- Job: the red lining in which a vacuum wand parks, inside a black wall holder. It is the only piece the wand stands on.
- Datum: the floor of the holder's slot, y = 0 at the holder's low end, y upward on the wall. A notch takes away the floor's first 4.2 mm.
- Slot: 12.7 mm wide at the floor, open at the front and both ends; the top end is at y 49.4 at the floor and stands square to the wand.
- Side pockets from y 22 upward: 21 mm across the pair there, opening 2.5° a side, 24.3 mm high, roof climbing 5.5°. Their closed ends can take load.
- A 2.2 mm thread-forming screw comes through the floor at y 14, square to the wand, and stands 5.6 mm into this piece.
- Wand: 16 mm round grip, shoulder, 12.5 mm tail. Its axis is 15 mm above the floor at y 0 and climbs 5.5°. The tail enters from the front.
- Sway at most 5°, lift-out at most 10 N, cord tugs of 50 N.
- Dissipative, wiped daily, no paint. 3,000 a year.

A tug of 50 N but a lift-out of only 10 N rules out gripping the wand, so its shoulder stands on a seat. The seat slopes at 45°, which would need a friction coefficient of 1 to wedge. Its two side segments total about 19 mm², giving 2.6 MPa under a shoulder bevelled to match.

Above the seat, a 16.3 mm socket runs straight for 14 mm and holds the sway to about 3° either way of its axis. It then flares to 19.5 mm at the mouth to guide the grip in.

Wings with 0.2 mm of play a side fill the pockets and stop on their closed ends, so the tug bypasses the screw. The screw's pilot hole is 6.3 mm deep and leaves about 1.7 mm under the groove.

Red dissipative polycarbonate is coloured through and needs no paint. I mould it with one slide along the groove. The screw boss stands square to the groove, along the mould's pull, and the underside is cored round it.

CAD program (FreeCAD, mm):

```python
"""Cradle insert, lying on the slot's floor with z away from the wall.

The "top" is the holder's front, and the "tall end" is the slot's upper end.
The cheeks are the holder's walls beside the slot; their lips cover the pockets.
HEIGHT, PEAK_Z, FLOOR_Z and SLOT_Z count from the holder's back, 18 mm behind the floor.
"""

import FreeCAD as App
import Part
from FreeCAD import Vector
from math import atan, cos, pi, radians, sin, tan


def rise(angle):
    return tan(radians(angle))


def tilted(origin, angle):
    """A placement turned about X."""
    return App.Placement(origin, App.Rotation(Vector(1, 0, 0), angle))


WIDTH, LENGTH, HEIGHT = 38, 51, 46
PEAK_Z = HEIGHT + 0.5  # the holder's highest edge, before it is rounded
TILT = 5  # of the top, the groove and the tall end
EDGE_R, CROWN_R = 5, 10  # the holder's outer edges, round the tall end and along the top
SLOT_W = 13
FLOOR_Z = 18
SLOT_Z, SLOT_DRAFT = 37, 0.5  # SLOT_W holds at this height, and within 0.2 from the groove's floor to the top of the lips
WALL = 2
HIDDEN_WALL = 1.5
DRAFT = 1
FLOOR_FALL = 0.5
FLOOR = tilted(Vector(0, 0, FLOOR_Z), -FLOOR_FALL)
MOUTH = LENGTH - FLOOR_Z * rise(TILT)
POCKET_START, POCKET_H, POCKET_R = 22, 24.3, 3.5
POCKET_W, POCKET_TAPER, POCKET_EDGE_R = 21, 2.5, 1.5  # at the closed end; it opens by this angle a side
FIT = 0.2  # the insert's play a side
TIP, TIP_H, RAMP = 3, 0.6, 45
WING_BEVEL_Z = 12.5  # above the groove's floor: from here the wings' ends are cut back under the lips
BOSS_Y = 14
BOSS_D = 5.5
PAD = 0.4
BOSS = tilted(Vector(0, BOSS_Y, 0), TILT + FLOOR_FALL)  # square to the groove, as the insert leaves its mould
PILOT_D, PILOT_DEPTH, PILOT_LEAD_D = 1.9, 6.3, 2.6
GROOVE_Z = 6.8
GROOVE = tilted(Vector(0, 0, GROOVE_Z), TILT + FLOOR_FALL)
GROOVE_END = (MOUTH - GROOVE_Z * rise(TILT)) * cos(radians(TILT))
GROOVE_FLAT, RAIL = 8, 1.4  # a flat floor between two chamfered rails
HANDLE_D, HANDLE_PLAY = 16, 0.3  # the wand's grip, which follows no standard; its tail and cord pass the slot
SOCKET_Z, SEAT_Y = 8.2, 25.5  # the socket's axis, and the rim of the 45 degree seat that the grip stands on
FLARE_START, FLARE_W, FLARE_R, FLARE_DROP = 39.5, 19.5, 7, 0.8  # the groove opens to this width, radius and extra depth at the mouth


def polygon(points):
    """A closed outline through the points."""
    return Part.makePolygon(points + points[:1])


def rounded(near, far, start, end, radius):
    """A four-sided outline with round corners, from half its width at the start and at the end."""
    lean = atan((far - near) / (end - start))
    near += radius * tan(lean) - radius / cos(lean)
    far -= radius * tan(lean) + radius / cos(lean)
    low, high = start + radius, end - radius
    arcs = []
    for x, y, a, b in (
        (near, low, -pi / 2, -lean),
        (far, high, -lean, pi / 2),
        (-far, high, pi / 2, pi + lean),
        (-near, low, pi + lean, 3 * pi / 2),
    ):
        arcs.append(Part.Arc(*[Vector(x + radius * cos(t), y + radius * sin(t), 0) for t in (a, (a + b) / 2, b)]))
    edges = []
    for arc, following in zip(arcs, arcs[1:] + arcs[:1]):
        edges += [arc.toShape(), Part.LineSegment(arc.EndPoint, following.StartPoint).toShape()]
    return Part.Wire(edges)


def below(place):
    """The room under the XY plane of a placement."""
    return Part.makeBox(200, 200, 100, Vector(-100, -100, -100)).transformed(place.toMatrix())


def hull():
    """The body's outer form at the top and the tall end."""
    def half_width(z):
        return WIDTH / 2 - z * rise(DRAFT)

    peak_y = LENGTH - PEAK_Z * rise(TILT)
    side = polygon([
        Vector(-WIDTH, 0, 0),
        Vector(-WIDTH, LENGTH, 0),
        Vector(-WIDTH, peak_y, PEAK_Z),
        Vector(-WIDTH, 0, PEAK_Z - peak_y * rise(TILT)),
    ])
    front = polygon([
        Vector(-half_width(0), -LENGTH, 0),
        Vector(half_width(0), -LENGTH, 0),
        Vector(half_width(2 * PEAK_Z), -LENGTH, 2 * PEAK_Z),
        Vector(-half_width(2 * PEAK_Z), -LENGTH, 2 * PEAK_Z),
    ])
    form = Part.Face(side).extrude(Vector(2 * WIDTH, 0, 0))
    form = form.common(Part.Face(front).extrude(Vector(0, 3 * LENGTH, 0)))
    crown = [e for e in form.Edges if e.CenterOfMass.z > HEIGHT / 2 and e.BoundBox.YLength > LENGTH / 2]
    form = form.makeFillet(CROWN_R, crown)
    tall_end = max(form.Faces, key=lambda f: f.CenterOfMass.y)
    return form.makeFillet(EDGE_R, [e for e in tall_end.Edges if e.CenterOfMass.z > 1])


def pocket(play):
    """The pocket under the cheeks' lips, which opens toward the tall end; with play, the insert's wings."""
    end = MOUTH + 10
    sections = []
    for y, lean in ((POCKET_START, DRAFT), (end, 0)):
        run = y - POCKET_START
        half = POCKET_W / 2 - play + run * rise(POCKET_TAPER)
        height = POCKET_H - play + run * rise(TILT + FLOOR_FALL)
        top = half - height * rise(DRAFT)
        place = tilted(Vector(0, y, 0), 90 - lean)
        corners = [Vector(-half, 0, 0), Vector(half, 0, 0), Vector(top, height, 0), Vector(-top, height, 0)]
        sections.append(polygon([place.multVec(p) for p in corners]))
    form = Part.makeLoft(sections, True, True)

    centres = [(e, e.CenterOfMass) for e in form.Edges]
    form = form.makeFillet(POCKET_R, [e for e, c in centres if c.z > 1 and c.y < POCKET_START + 1 and abs(c.x) < 1])
    centres = [(e, e.CenterOfMass) for e in form.Edges]
    return form.makeFillet(POCKET_EDGE_R, [e for e, c in centres if c.z > 1 and c.y < end - 1 and abs(c.x) > 1])


def pocket_plan(grow, start, end, radius):
    """An outline whose sides run along those of the pocket."""
    near, far = (POCKET_W / 2 + grow + (y - POCKET_START) * rise(POCKET_TAPER) for y in (start, end))
    return rounded(near, far, start, end, radius)


def groove():
    """The room for the wand: a channel for its tail, a round socket with a seat for its grip, and the flared mouth."""
    end = GROOVE_END + 1
    half, flat = SLOT_W / 2 - SEAT_Y * rise(SLOT_DRAFT), GROOVE_FLAT / 2
    sections = []
    for y in (0, end):
        grow = y * rise(SLOT_DRAFT)
        shift = grow * rise(22.5)  # of the chamfer's corners
        right = [
            (flat + shift, -grow),
            (half + grow, half - flat - shift),
            (half + grow, POCKET_H + grow),
        ]
        sections.append(polygon([Vector(x, y, z) for x, z in right] + [Vector(-x, y, z) for x, z in reversed(right)]))
    channel = Part.makeLoft(sections, True, True)

    radius = (HANDLE_D + HANDLE_PLAY) / 2
    along = Vector(0, 1, 0)
    seat = Part.makeCone(0, radius, radius, Vector(0, SEAT_Y - radius, SOCKET_Z), along)
    socket = Part.makeCone(radius, radius + (end - SEAT_Y) * rise(SLOT_DRAFT), end - SEAT_Y,
                           Vector(0, SEAT_Y, SOCKET_Z), along)

    sections = []
    for y in (FLARE_START, end):
        opened = (y - FLARE_START) / (GROOVE_END - FLARE_START)
        bottom = RAIL - (RAIL + FLARE_DROP) * opened
        width = 2 * half + (FLARE_W - 2 * half) * opened
        section = rounded(width / 2, width / 2, bottom, bottom + POCKET_H + width, FLARE_R * width / FLARE_W)
        sections.append(section.transformed(tilted(Vector(0, y, 0), 90).toMatrix()))
    flare = Part.makeLoft(sections, True, True)

    return channel.multiFuse([seat, socket, flare]).removeSplitter().transformed(GROOVE.toMatrix())


def strip(inset=0):
    """The part of the insert that lies in the slot, with its ramp; with an inset, the hollow under it."""
    tip, width = TIP + inset / sin(radians(RAMP)), SLOT_W - 2 * (SLOT_Z - FLOOR_Z) * rise(SLOT_DRAFT)
    sections = []
    for z in (0, POCKET_H):
        draft = z * rise(DRAFT)
        x, start, end = width / 2 - FIT - inset - draft, tip + draft, FLARE_START - draft
        sections.append(polygon([Vector(-x, start, z), Vector(x, start, z), Vector(x, end, z), Vector(-x, end, z)]))
    form = Part.makeLoft(sections, True, True)
    form = form.common(below(tilted(Vector(0, tip, TIP_H), RAMP)))
    return form.common(below(GROOVE * tilted(Vector(0, 0, RAIL), 0)))


def insert_coring():
    """The hollow in the insert's underside, round the screw boss."""
    narrow = strip(WALL)
    sections = []
    for depth in (0, POCKET_H):
        draft = depth * rise(DRAFT)
        plan = pocket_plan(-WALL + draft / cos(radians(POCKET_TAPER)), POCKET_START + WALL - draft,
                           GROOVE_END - WALL + draft, WALL / 2 + draft)
        sections.append(plan.translated(Vector(0, 0, WALL / 2 - depth)))
    wide = Part.makeLoft(sections, True, True).transformed(GROOVE.toMatrix())

    half = (GROOVE_FLAT + HIDDEN_WALL) / 2
    floor = polygon([  # the wall under the groove
        Vector(-half, 0, -WALL),
        Vector(half, 0, -WALL),
        Vector(half + POCKET_H, 0, POCKET_H - WALL),
        Vector(-half - POCKET_H, 0, POCKET_H - WALL),
    ])
    floor = Part.Face(floor).extrude(Vector(0, LENGTH, 0)).transformed(GROOVE.toMatrix())
    boss = Part.makeCone(BOSS_D / 2, BOSS_D / 2 + POCKET_H * rise(DRAFT), POCKET_H, Vector(0, 0, -PAD))
    return narrow.fuse(wide).removeSplitter().cut(floor).cut(boss.transformed(BOSS.toMatrix()))


wings, nose, outside = pocket(FIT), strip(), hull().transformed(FLOOR.inverse().toMatrix())
cradle_insert = wings.fuse(nose).removeSplitter()
cradle_insert = cradle_insert.common(outside)  # flush with the body's tall end
cradle_insert = cradle_insert.common(below(GROOVE * tilted(Vector(0, GROOVE_END, WING_BEVEL_Z), -45)))
cradle_insert = cradle_insert.cut(groove()).cut(insert_coring())

# pilot for the insert screw, with a lead-in
start = Vector(0, 0, -PAD / 2)
pilot = Part.makeCylinder(PILOT_D / 2, PILOT_DEPTH + PAD / 2, start)
lead = Part.makeCone(PILOT_LEAD_D / 2, 0, PILOT_LEAD_D / 2 / rise(40 / 2), start)
cradle_insert = cradle_insert.cut(pilot.fuse(lead).transformed(BOSS.toMatrix()))

result = cradle_insert
Part.show(result)
```
